Wires pass through the middle of a robot joint, inside a motor shaft at 3,000 rpm. They need a guard that turns slowly with the joint's output and also carries the sensor ring that reads its angle.

Distances are from the inner end of the output flange's sleeve, going in:
- Flange: 16.04 mm bore, reaching 24.6 mm the other way. The guard is glued in and needs a definite stop.
- Rubber face seal for a 17 mm shaft, from 4.2 to 8.7 mm; it grips the guard.
- Motor shaft and the cup on its end: 18 mm bore, from 8.7 to 77.9 mm. No contact allowed.
- Magnetic sensor ring: 15.98 mm bore, pressed on against a stop at 78.4 mm. Its face is at 82.1 mm, and a rubber edge guard 0.8 mm thick must fit within that.
- Contents: three 2.6 mm wires, threaded singly with their lugs. At the flange end a rubber grip, plugged into the guard, holds them off its edge.
- Needed: 450 a year.

The guard sits between wires and a fast shaft, so it should be thin, stiff and smooth. I cut it from drawn 304 tube, 17 mm outside and 14 mm inside, annealed after drawing. This steel doesn't rust and, once annealed, is nearly non-magnetic, which suits the sensor ring.

The 17 mm middle leaves 0.5 mm to the shaft all round and is the size that the face seal grips. Both ends are ground to 16 mm, and the steps are the stops that the brief asks for. One meets the flange's sleeve and sets the depth for gluing. The other sets the sensor ring's place.

The tube ends 81.3 mm in, so the edge guard's 0.8 mm lies level with the ring's face. It is held only at the flange. A sideways pull of 5 N from the wires at the free end bends it by about 0.002 mm, far less than the gap.

The part in CadQuery (millimetres):

```python
"""Large cable tube. The inner end of the flange's sleeve, from which the brief measures, is at z = -22.6; going in is towards -z."""

import cadquery as cq

m = 3
main, main_deep = (60, 76, 8), 6.5
spline_wide = 7.5
cup_long = 21.3
boss_thick = 4.3
hub_long = 2
motor, motor_long = (60, 14), 23
ball_wide = 7
shield = 5.5
tube, tube_wall, tube_stock = 16, 1, 17
read_gap = 0.4
brake_long = 12
pillar = 17

BUSH_FLANGE = 0.8
READER = 0.9  # height of the nonius chip

# the stack along the axis, from the output inward
floor = 2  # of the recess in the output flange
main_z = -main_deep - main[2]
boss_z = main_z - m - 1
spline_z = boss_z - cup_long
web_z = spline_z - spline_wide
front_z = web_z - hub_long - ball_wide  # rear side of the front motor bearing
coil = (motor_long - motor[1]) / 2
stack_z = front_z - 1.2 - coil  # front side of the laminations
case_z = stack_z - motor[1] - coil - 3
shield_z = case_z - shield
brake_z = shield_z - brake_long
board_z = shield_z - pillar
nonius_z = board_z + READER + read_gap  # face of the output's encoder ring
sleeve_z = boss_z - boss_thick + 0.2  # the output flange's sleeve ends inside the flexspline's boss, short of the screws' heads
tail_z = brake_z + 0.5  # end of the rotor shaft

# Its ground ends, each from the tip to a shoulder: for the output flange, and for the output's encoder ring.
top, front = floor, sleeve_z
end, rear = nonius_z + BUSH_FLANGE, tail_z - 0.5

bore = tube - 2 * tube_wall

result = (
    cq.Workplane("XZ")
    .polyline([
        (bore / 2, top),
        (tube / 2, top),
        (tube / 2, front),
        (tube_stock / 2, front),
        (tube_stock / 2, rear),
        (tube / 2, rear),
        (tube / 2, end),
        (bore / 2, end),
    ])
    .close()
    .revolve(360, (0, 0, 0), (0, 1, 0))
    .faces("<Z or >Z")
    .edges(cq.selectors.RadiusNthSelector(1))
    .chamfer(0.2)
)
```
